Metering shafts in a row of feed hoppers are joined by short links, and this part makes each joint.

- Shaft and link are both 22 mm hexagon bar with tapered ends, and stand 0.5 mm apart.
- Hoppers may be up to 8 mm out of line. The shortest link is 289 mm long and has to tilt to suit.
- The part must stay put on the shaft while the link floats.
- To fit a link, the part is first pushed wholly back onto the shaft, where 65 mm is free before a bearing.
- A guard lies 33 mm below the axis, and the part may itself be 8 mm low.
- Torque: 13 N m running, 77 N m when a safety screw lets go. Up to 75 r/min.
- Assembled in place, from below, by hand.
- 1,200 a year.

Tilt is what sets the bore. Across flats it is 22.8 mm, so the link has 0.8 mm of play. The sleeve covers 29.75 mm of the link. The link's taper takes 2.6 mm of that, and the countersink only 0.45 mm, as it leaves the bore's flats standing near their corners. They bear over the other 26.7 mm, so the tilt is 0.8 / 26.7 = 1.7 degrees. The link pivots at the middle of each overlap, 16 mm from its ends, so it takes up 0.8 / 26.7 x (289 - 32) = 7.7 mm, which misses the 8 mm needed. The bore must be opened to 23 mm across flats: 1 mm of play takes up 1 / 26.7 x 257 = 9.6 mm, and still leaves 4.2 mm of wall at the corners.

The sleeve is 60 mm long, so it fits on the 65 mm of free shaft when pushed back. Both mouths are countersunk to 27 mm, wider than the bore's corners, which leads the bars in.

It is turned from 35 mm bar in C45 and the hexagon is broached. At the corners 4.3 mm of wall remains, and 77 N m puts only about 12 MPa of shear in it. With the sleeve 8 mm low it still clears the guard by 33 - 17.5 - 8 = 7.5 mm.

One M6 set screw, 18 mm from the middle, clamps it to the shaft and leaves the link free.

The part in build123d (millimetres):

```python
"""Muff."""

from build123d import *

LEAD_IN = 1  # chamfer on the outer rims
MUFF_D, MUFF_L, MUFF_AF = 35, 60, 22.8  # links float between the shafts in loose muffs: a hopper may stand 8 out of line
MUFF_MOUTH_D = 27
MUFF_SCREW_X = 18
SET_D = 6
ON_FLOOR = (Align.CENTER, Align.CENTER, Align.MIN)


def outline(points, plane=Plane.XY):
    turn = sum(a[0] * b[1] - a[1] * b[0] for a, b in zip(points, [*points[1:], points[0]]))
    with BuildSketch(plane) as sketch:
        Polygon(*(points if turn > 0 else points[::-1]), align=None)
    return sketch.sketch


def round_x(d, start, end, mode=Mode.ADD, at=((0, 0),)):
    """Round bosses or bores along X."""
    with BuildSketch(Plane.YZ.offset(start)) as sketch:
        with Locations(*at):
            Circle(d / 2)
    extrude(sketch.sketch, end - start, mode=mode)


def hexagon(af, plane, length, mode=Mode.ADD, at=((0, 0),)):
    with BuildSketch(plane) as sketch:
        with Locations(*at):
            RegularPolygon(af / 2, 6, major_radius=False)
    extrude(sketch.sketch, length, mode=mode)


def set_screw_hole(x, radius, d=SET_D):
    with Locations(Pos(x, 0, 0) * Rot(180, 0, 0)):
        Cylinder(d / 2, radius, align=ON_FLOOR, mode=Mode.SUBTRACT)


def countersinks(d, start, end):
    """Lead-ins at both mouths of a bore along X."""
    for x, way in ((start, 1), (end, -1)):
        revolve(outline([(x, 0), (x, d / 2), (x + way * d / 2, 0)]), Axis.X, mode=Mode.SUBTRACT)


with BuildPart() as part:
    round_x(MUFF_D, -MUFF_L / 2, MUFF_L / 2)
    chamfer(part.edges().filter_by(GeomType.CIRCLE), LEAD_IN)
    countersinks(MUFF_MOUTH_D, -MUFF_L / 2, MUFF_L / 2)
    hexagon(MUFF_AF, Plane.YZ.offset(-MUFF_L / 2), MUFF_L, Mode.SUBTRACT)
    set_screw_hole(MUFF_SCREW_X, MUFF_D)

result = part.part
```
